Couples a servo's output shaft to a sheet bracket in a small walking robot.

- Datum: the servo's middle plane, on the shaft axis.
- Shaft: serrated, 6 mm over the teeth and 5.3 mm at the root, 20 pitches with one tooth missing. Its shoulder is at 15.7 mm, its end at 19.2 mm, and an M3 screw goes into it.
- The servo's fixed case reaches out to 15 mm.
- Bracket: 1.5 mm sheet lying at 20.5 mm, with four holes for 2 × 6 mm tapping screws on a 12 mm circle, one of them in line with the shaft's missing tooth. Some brackets slide on sideways with 0.2 mm of play. Some leave the shaft screw's head free to bear on this part; others lie under it.
- Torque: 1.37 N m either way, with no play.
- Quantity: 6,400 a year.

The fine serration decides the process: cutting 6,400 of them a year costs far more than moulding them. Glass-filled nylon carries the teeth. At the mean radius of 2.8 mm, 1.37 N m makes 485 N. Over 19 teeth, 2.5 mm of full engagement and 0.35 mm of height, that is about 29 MPa.

The socket is 0.025 mm tight a side, which removes play, and a short cone leads it on. The missing tooth is copied, so the horn fits in one position only.

The disc is 16 mm across and 4 mm thick. A 9.6 mm hub, 0.8 mm high, reaches down to the shaft's shoulder, so the disc itself runs 1.5 mm clear of the case. Four 1.6 mm pilots go right through. Each screw carries 1.37 / (4 × 0.006) = 57 N at stall. A 0.5 mm chamfer on the outer edge leads the horn into brackets that slide over it.

Under the shaft screw 1.2 mm of floor remains.

The model, in FreeCAD:

```python
"""Horn. z = 0 is the disc's inner face, 16.5 mm from the servo's middle plane, and +z points away from the servo."""

import math

import FreeCAD as App
import Part
from FreeCAD import Vector

SHAFT_SEAT, COLLAR = 15.7, 16.5             # the shaft's shoulder, where a hub seats, and the disc's inner face
SPLINE_D, SPLINE_ROOT, SPLINE_TEETH, SPLINE_L = 6, 5.3, 20, 3.6     # the servo's 6 mm serration
SPLINE_PRESS = 0.025
CLEAR_M3 = 3.2
PILOT_2 = 1.6
ARM_T = 4
HORN_D, HORN_PCD = 16, 12
HUB_D, HUB_L = 9.6, COLLAR - SHAFT_SEAT     # under the disc


def polar(length, angle):
    a = math.radians(angle)
    return Vector(length * math.cos(a), length * math.sin(a), 0)


def horn_holes():
    return [polar(HORN_PCD / 2, 90 * k) for k in range(4)]


def serration(press=0.0):
    """The tooth on +x is left out, so a hub goes on in one position only. With the servo at mid-travel that gap points to the end of the case nearest the shaft."""
    points = [polar((SPLINE_ROOT if k % 2 else SPLINE_D) / 2 - press, k * 180 / SPLINE_TEETH) for k in range(1, 2 * SPLINE_TEETH)]
    return Part.Face(Part.makePolygon(points + points[:1]))


def spline_socket(seat):
    """The tight serration of a hub, with its lead-in, from the face that seats on the shaft's shoulder."""
    socket = serration(SPLINE_PRESS).extrude(Vector(0, 0, SPLINE_L))
    lead_in = Part.makeCone(SPLINE_D / 2 + 0.1, SPLINE_ROOT / 2 - 0.1, 0.55)
    return socket.fuse(lead_in).translated(Vector(0, 0, seat))


def horn_blank():
    disc = Part.makeCone(HORN_D / 2, HORN_D / 2 - 0.1, ARM_T)
    rim = max(disc.Edges, key=lambda e: e.CenterOfMass.z)
    disc = disc.makeChamfer(0.5, [rim])      # leads it into brackets that slide over it
    pilots = [Part.makeCylinder(PILOT_2 / 2, ARM_T + 2, p - Vector(0, 0, 1)) for p in horn_holes()]
    return disc.cut(pilots)


hub = Part.makeCylinder(HUB_D / 2, HUB_L, Vector(0, 0, -HUB_L))
horn = horn_blank().fuse(hub).removeSplitter()
horn = horn.cut(spline_socket(-HUB_L))
horn = horn.cut(Part.makeCylinder(CLEAR_M3 / 2, HUB_L + ARM_T + 2, Vector(0, 0, -HUB_L - 1)))

result = horn.removeSplitter()
Part.show(result)
```
